In each of a robot hand's six drives, a gear motor lies beside the screw that it turns. We want one gear design for both shafts, running 1:1 at 12 mm centres.

Both shafts are 3 mm with a flat 1.2 mm from the axis. On the motor's, retaining compound holds the gear. On the screw, a nut clamps the gear against the inner ring of a ball bearing. That ring is 5 mm across; the outer ring, which stands still, begins at 5.2 mm. There are 3 mm along the shaft between bearing and nut, and the housing leaves a radius of 7.1 mm round each axis. In one of the six drives a fixed lip round the screw, 6.4 mm inside and 9.6 mm outside, stands out 0.8 mm from the bearing's face toward the gear.

Torque is 140 N mm at most, at up to 980 rpm, in both directions, in grease down to −20 °C. Weight counts. Yearly need: 1,800.

Equal gears at 12 mm centres have a 12 mm pitch circle. Module 0.5 with 24 teeth gives that, and a 13 mm outside diameter that clears the housing by 0.6 mm.

The tooth force is 140 / 6 = 23 N. On a 2 mm face that bends the tooth with about 23 / (2 × 0.5 × 0.34) = 68 MPa, which 42CrMo4 bears easily. Each tooth is 0.06 mm thin, for running play.

The remaining 1 mm of length is a hub of 4.3 mm diameter. It bears on the inner ring only and keeps the teeth off the bearing's outer ring. Where there is a lip, the hub turns inside it and the toothed disc clears it by 0.2 mm, so the hub must not be shortened. The bore is broached to a D shape, 0.03 mm over the shaft, so the gear slides on and the flat carries the torque. Six 2 mm holes between hub and rim save weight.

The blank is turned, the teeth are hobbed, and the steel stays bare under its grease.

The model, in CadQuery:

```python
"""Spur gear."""

import math
import cadquery as cq

BOND = 0.02
MODULE, TEETH, GEAR_FACE, GEAR_HUB, GEAR_HUB_D, BACKLASH = 0.5, 24, 2, 1, 4.3, 0.06
JOURNAL, JOURNAL_FLAT = 3, 1.2
GEAR_BORE, GEAR_FLAT, GEAR_HOLE, GEAR_HOLE_CIRCLE = JOURNAL + 1.5 * BOND, JOURNAL_FLAT + BOND, 2, 7  # the gears slide onto their flats


def polar(radius, angle):
    return radius * math.cos(math.radians(angle)), radius * math.sin(math.radians(angle))


def d_shape(d, flat):
    y = math.sqrt((d / 2) ** 2 - flat**2)
    return cq.Workplane("XY").moveTo(flat, -y).lineTo(flat, y).threePointArc((-d / 2, 0), (flat, -y)).close()


pitch_r = MODULE * TEETH / 2
base_r, root_r, tip_r = pitch_r * math.cos(math.radians(20)), pitch_r - 1.25 * MODULE, pitch_r + MODULE
involute = lambda r: math.degrees(math.tan(a := math.acos(min(base_r / r, 1))) - a)
half = lambda r: 90 / TEETH - math.degrees(BACKLASH / 2 / pitch_r) + involute(pitch_r) - involute(r)

outline = cq.Workplane("XY").moveTo(*polar(root_r, -half(root_r)))
for a in [k * 360 / TEETH for k in range(TEETH)]:
    outline = (
        outline.lineTo(*polar(base_r, a - half(base_r)))
        .threePointArc(polar(pitch_r, a - half(pitch_r)), polar(tip_r, a - half(tip_r)))
        .lineTo(*polar(tip_r, a + half(tip_r)))
        .threePointArc(polar(pitch_r, a + half(pitch_r)), polar(base_r, a + half(base_r)))
        .lineTo(*polar(root_r, a + half(root_r)))
        .lineTo(*polar(root_r, a + 360 / TEETH - half(root_r)))
    )

gear = outline.close().extrude(GEAR_FACE)
gear = gear.union(cq.Workplane("XY").circle(GEAR_HUB_D / 2).extrude(GEAR_FACE + GEAR_HUB))
gear = gear.cut(d_shape(GEAR_BORE, GEAR_FLAT).extrude(GEAR_FACE + GEAR_HUB))
# to save weight
gear = gear.cut(
    cq.Workplane("XY").polarArray(GEAR_HOLE_CIRCLE / 2, 0, 360, 6).circle(GEAR_HOLE / 2).extrude(GEAR_FACE)
)

result = gear
```
